A scissor lift's fixed foot turns on this part, which stands out from the inner side of a hollow chassis beam. Distances run inward from the beam's outer face.

- Beam walls: 0 to 8 mm and 82 to 90 mm, each with a 30 mm hole in line with the other.
- The lift's arm turns on it in a self-lubricating bronze bush of 30 mm bore, from 90.5 to 120.5 mm.
- Worst load: 25 kN across the axis at the bush, with the lift folded and full. The foot swings through 28 degrees twice a minute or so.
- It must neither slide nor turn in the walls, yet come out from outside the beam with hand tools.
- The outer wall can take screws. There are 15 mm free outside it.
- Welding dust about.
- 72 a year.

The load hangs beyond the inner wall. From the bush's middle to that wall's middle is 19.5 mm, so 25 kN gives 488 N m, or 185 MPa in a 30 mm pin. The bush also wants a hard, smooth surface. I turn the pin from 42CrMo4, induction-harden it and grind it to 29.95 mm, so that it slides into the holes.

It reaches 122.5 mm inward, 2 past the bush, so the bush bears over its full length. Both ends have a 1 mm chamfer for fitting.

A head or circlip would stop it sliding but not turning. Instead, a slot 5 mm deep and 6.5 wide is milled across it just outside the beam, for a flat 6 mm locking bar screwed to the wall. The bar lies against the slot's flat floor and stops both movements. The 12 mm of pin left outside holds the slot and gives something to grip once the bar is off.

The part in OpenSCAD (millimetres):

```openscad
// Foot pin. The beam's outer face is at z = 0 and Z points outward, so distances inward are negative.

$fn = 96;

SIDE_IN = 220;
SIDE_OUT = 310;
AXLE_TAIL = 12;
AXLE_SLOT = 5;
KEEPER = [70, 28, 6];  // DIN 15058
KEEPER_SLOT = [-0.25, KEEPER[2] + 0.25];
ARM_T = 25;
RIM_T = 5;  // flange of a bush
END_PLAY = 0.5;  // the play beside it
RIM_GAP = RIM_T + END_PLAY;
OUTER_Y = SIDE_IN - RIM_GAP - ARM_T;  // inner faces of the arms
PIN_D = 30;
PIN_PLAY = 0.05;
CHAMFER = 1;

// A box between two values on each axis.
module block(x, y, z) {
    translate([x[0], y[0], z[0]])
        cube([x[1] - x[0], y[1] - y[0], z[1] - z[0]]);
}

// A cylinder between two heights, chamfered at both ends.
module pin(d, start, end, c) {
    rotate_extrude()
        polygon([
            [0, start],
            [d / 2 - c, start],
            [d / 2, start + c],
            [d / 2, end - c],
            [d / 2 - c, end],
            [0, end]
        ]);
}

d = PIN_D - PIN_PLAY;
grip = SIDE_OUT - OUTER_Y + 2;

difference() {
    pin(d, -grip, AXLE_TAIL, CHAMFER);
    block([-d, d], [d / 2 - AXLE_SLOT, d], KEEPER_SLOT);
}
```
